Behind a small door in a robot's nose are its key switch and reset button. Guards open the door by hand, with no tool and no visible handle, and it must not get lost in the seam lines.

- Opening in the nose, symmetric about the centre line: 148 mm wide at 256 mm above the floor, 172 mm wide at 303 mm, corner radius 6 mm.
- The nose's outer surface is supplied. It leans back and curves. From about 281 to 322 mm up it has a shallow recess, wider than the opening, which is 2 mm deep at the opening's top edge and runs out downward.
- Two disc magnets, 8 × 3 mm, sit in the frame side at 60 mm each side of the centre, 276 mm up. Their faces lie in one upright plane, 812 mm forward of the rear axle. The door carries two like them, face to face.
- The switches end 802 mm forward.
- White, painted. 60 a year.

A small curved door with bosses on its back would need an undercut-free tool if moulded. At 60 a year I print it in resin and paint it.

The face is a 3 mm piece of the nose's own surface, so it matches the curve, and it sits 2.5 mm behind the skin at its foot. At the top edge the nose's recess takes up 2.3 mm of that, so the door lies only 0.2 mm deep there, and it is the recess that marks it. It is 0.7 mm smaller than the opening all round, which leaves room for paint and for tipping the door.

Two 13 mm bosses reach back to the magnet plane at 812 mm. Each has a pocket 8.2 mm wide and 3 mm deep, so a glued magnet ends flush and meets its partner directly. The bosses also set how far in the door sits, more than 9 mm clear of the switches. The magnets are below the top edge, so a push there tips the door out and no hinge or handle is needed.

The part in CadQuery (millimetres):

```python
"""Flap."""

import cadquery as cq

WALL = 3
NOSE = [(838, 232), (837, 278), (812.2, 321.2)]  # the body's front in the side view, (x, z), before its crease is rounded
NOSE_CREASE = (0.4, 0.6)
BACK_X = 780


def nose(inset=0):
    """The front of the body, inset under its surface; its crease is rounded by a parabola."""
    below, corner, above = [cq.Vector(*p) for p in NOSE]
    start = corner + (below - corner) * NOSE_CREASE[0]
    end = corner + (above - corner) * NOSE_CREASE[1]
    points = []
    for k in range(9):
        t = k / 8
        p = start * (1 - t) ** 2 + corner * (2 * t * (1 - t)) + end * t**2
        way = ((corner - start) * (1 - t) + (end - corner) * t).normalized()
        points.append(p + cq.Vector(-way.y, way.x) * inset)
    foot = points[0] + (below - start)
    return (
        cq.Workplane("XZ")
        .moveTo(BACK_X, foot.y)
        .lineTo(foot.x, foot.y)
        .lineTo(points[0].x, points[0].y)
        .spline(points[1:], tangents=[corner - start, end - corner], includeCurrent=True)
        .lineTo(BACK_X, points[-1].y)
        .close()
        .extrude(100, both=True)
    )


def both_sides(points):
    """The points of a symmetric outline, from those of its half."""
    return points + [(-y, z) for y, z in points[::-1]]


FLAP, FLAP_RADIUS, FLAP_GAP = both_sides([(74, 256), (86, 303)]), 6, 0.7


def pair(u, v):
    return [(u, v), (-u, v)]


FLAP_MAGNETS, MAGNET_X, FLAP_SUNK = pair(60, 276), 812, 2.5


def make_flap():
    outline = (
        cq.Workplane("YZ", origin=(BACK_X, 0, 0))
        .polyline(FLAP)
        .close()
        .offset2D(-FLAP_GAP, "intersection")
        .extrude(100)
        .edges("|X")
        .fillet(FLAP_RADIUS - FLAP_GAP)
    )
    lining = nose(WALL)
    flap = outline.intersect(nose()).cut(lining).translate((-FLAP_SUNK, 0, 0))
    magnets = cq.Workplane("YZ", origin=(MAGNET_X, 0, 0)).pushPoints(FLAP_MAGNETS)
    bosses = magnets.circle(6.5).extrude(40).intersect(lining.translate((1.5 - FLAP_SUNK, 0, 0)))
    holes = (
        cq.Workplane("YZ", origin=(MAGNET_X, 0, 0))
        .pushPoints(FLAP_MAGNETS)
        .circle(4.1)
        .extrude(3)
    )
    return flap.union(bosses).cut(holes)


result = make_flap()
```
